Background: the side of a robot's upper arm is a flat aluminium plate with windows and screw heads, at a height where students lean over it. We want it covered and pleasant to touch.
- Plate outline: tangents to a 50.8 mm circle about the shoulder axis and a 38 mm circle about the elbow axis, 254 mm apart. The cover must not stand out past it.
- M3 threads through the 6.35 mm plate on the line between the axes, 101 and 233 mm from the shoulder.
- The windows and four flush M4 heads to be hidden lie between 95 and 222 mm from the shoulder.
- At the elbow axis there is a 21 mm bore to be hidden too. An 8 mm stop pin stands 3.25 mm out of the plate, 27 mm from that axis, square to the line between the axes and toward the front edge.
- A fixed can of 53.3 mm radius surrounds the shoulder axis; the arm swings past it.
- Below the axis, the fixed cheek that carries the can has its front 55 mm ahead of the axis. From 48 mm below the axis this front slopes out, and at 50 mm below it stands 56.7 mm ahead. The arm comes down before it to level, and 6 degrees lower when its stops are squeezed.
- Elsewhere there is 12 mm of room above the plate.
- Loads: hands and knocks only. Indoors, wiped clean.
- 150 a year, painted to match the arm.

With 150 a year and no load to speak of, a mould for a cover some 235 mm long isn't worth buying. I print it in PA12, then smooth and paint it.

It is 10 mm high, which leaves 2 mm of the room, and follows the plate's outline round the elbow. Toward the shoulder it ends in a shallow V whose point stays about 57 mm from the axis, so it passes the can with more than 3 mm to spare. The cheek is nearer: the cover clears its front by 2 mm when the arm is level, and its front corner clears the cheek's foot by 1.3 mm when the stops are squeezed.

The underside is hollow, with 3 mm side walls and a 3.2 mm top. The hollow is 6.8 mm deep, so the stop pin ends 3.5 mm short of the top. Along the rear edge a facet 14 mm wide falls by 1.2 mm, and the top keeps at least 2 mm there. Three cross ribs, 2 mm thick, stiffen it, and two of them run through the screw bosses. The screw heads sink 8 mm deep and clamp on 2 mm of plastic, so that M3 x 8 screws get 6 mm of thread in the plate. The upper edges are rounded by 1.5 mm for the hand.

CAD program (build123d, mm):

```python
"""Left upper panel. The shoulder axis is x = y = 0, x runs to the elbow, and the rear edge is on -y.
The result lies upside down: the plate's face is z = 0, and the panel's outer face is z = -10."""

import functools
import math
from build123d import *

LINK = 254  # shoulder axis to elbow axis
CLEAR = {2.5: 2.9, 3: 3.4, 4: 4.5, 5: 5.5, 8: 9}
UPPER_R = (50.8, 38)
PANEL_T, PANEL_WALL, PANEL_EDGE_R, PANEL_SCREWS, PANEL_SINK_D = 10, 2, 1.5, (101, 233), 6.5
PANEL_FOOT, PANEL_FACET = [(64.5, 55), (57, 2), (78, -55)], (14, 1.2)  # lower edge; width and fall of the rear facet
TOP = (Align.CENTER, Align.CENTER, Align.MAX)


def polar(r, degrees):
    return (r * math.cos(math.radians(degrees)), r * math.sin(math.radians(degrees)))


def on_top(spots, z):
    """Places on a face that looks up."""
    return [Location((x, y, z)) for x, y in spots]


def hole(d, depth):
    Cylinder(d / 2, depth, align=TOP, mode=Mode.SUBTRACT)


def outline(points, plane=Plane.XY):
    with BuildSketch(plane) as sketch:
        with BuildLine():
            Polyline(points, close=True)
        make_face()
    return sketch.sketch


def taper(radii):
    """Degrees by which a link's edges close in toward its far end."""
    return math.degrees(math.asin((radii[0] - radii[1]) / LINK))


def link_outline(radii, grow=0, plane=Plane.XY):
    near, far = (polar(r + grow, 90 - taper(radii)) for r in radii)
    with BuildSketch(plane) as sketch:
        with BuildLine():
            Line(near, (LINK + far[0], far[1]))
            ThreePointArc((LINK + far[0], far[1]), (LINK + radii[1] + grow, 0), (LINK + far[0], -far[1]))
            Line((LINK + far[0], -far[1]), (near[0], -near[1]))
            ThreePointArc((near[0], -near[1]), (-radii[0] - grow, 0), near)
        make_face()
    return sketch.sketch


def on_edge(radii, side, along=0, z=0, lift=0):
    """A place on a link's inner (1) or outer (-1) edge: x runs along the edge, z points out of it."""
    normal = Vector(polar(1, side * (90 - taper(radii))))
    way = Vector(polar(1, -side * taper(radii)))
    return Plane(normal * (radii[0] + lift) + way * along + Vector(0, 0, z), x_dir=way, z_dir=normal).location


PANEL_HOLES = [(x, 0) for x in PANEL_SCREWS]


@functools.cache
def make_right_upper_panel():
    width, fall = PANEL_FACET
    with BuildSketch() as plan:
        add(link_outline(UPPER_R))
        add(outline([*PANEL_FOOT, (-60, -55), (-60, 55)]), mode=Mode.SUBTRACT)
        fillet(vertices().filter_by_position(Axis.X, 0, 100), 5)
    with BuildPart() as panel:
        extrude(plan.sketch, PANEL_T, dir=(0, 0, 1))
        crease = Plane(on_edge(UPPER_R, -1, 0, PANEL_T, -width))
        split(bisect_by=Plane(crease.origin, z_dir=Vector(0, 0, width) + crease.z_dir * fall), keep=Keep.BOTTOM)
        fillet([e for e in panel.edges() if e.bounding_box().min.Z > PANEL_T / 2 and len([f for f in panel.faces() if e in f.edges() and f.normal_at().Z > 0.9]) == 1], PANEL_EDGE_R)
        with BuildSketch():  # hollow underneath, with a boss and a rib at each screw
            add(offset(plan.sketch, -PANEL_WALL - 1, mode=Mode.PRIVATE))
            with Locations(*PANEL_HOLES):
                Circle(6, mode=Mode.SUBTRACT)
            with Locations(*PANEL_HOLES, (sum(PANEL_SCREWS) / 2, 0)):
                Rectangle(PANEL_WALL, 120, mode=Mode.SUBTRACT)
        extrude(amount=PANEL_T - PANEL_WALL - fall, mode=Mode.SUBTRACT)
        with Locations(*on_top(PANEL_HOLES, PANEL_T)):
            hole(CLEAR[3], PANEL_T)
            hole(PANEL_SINK_D, PANEL_T - PANEL_WALL)
    return panel.part


result = mirror(make_right_upper_panel(), Plane.XY)
```
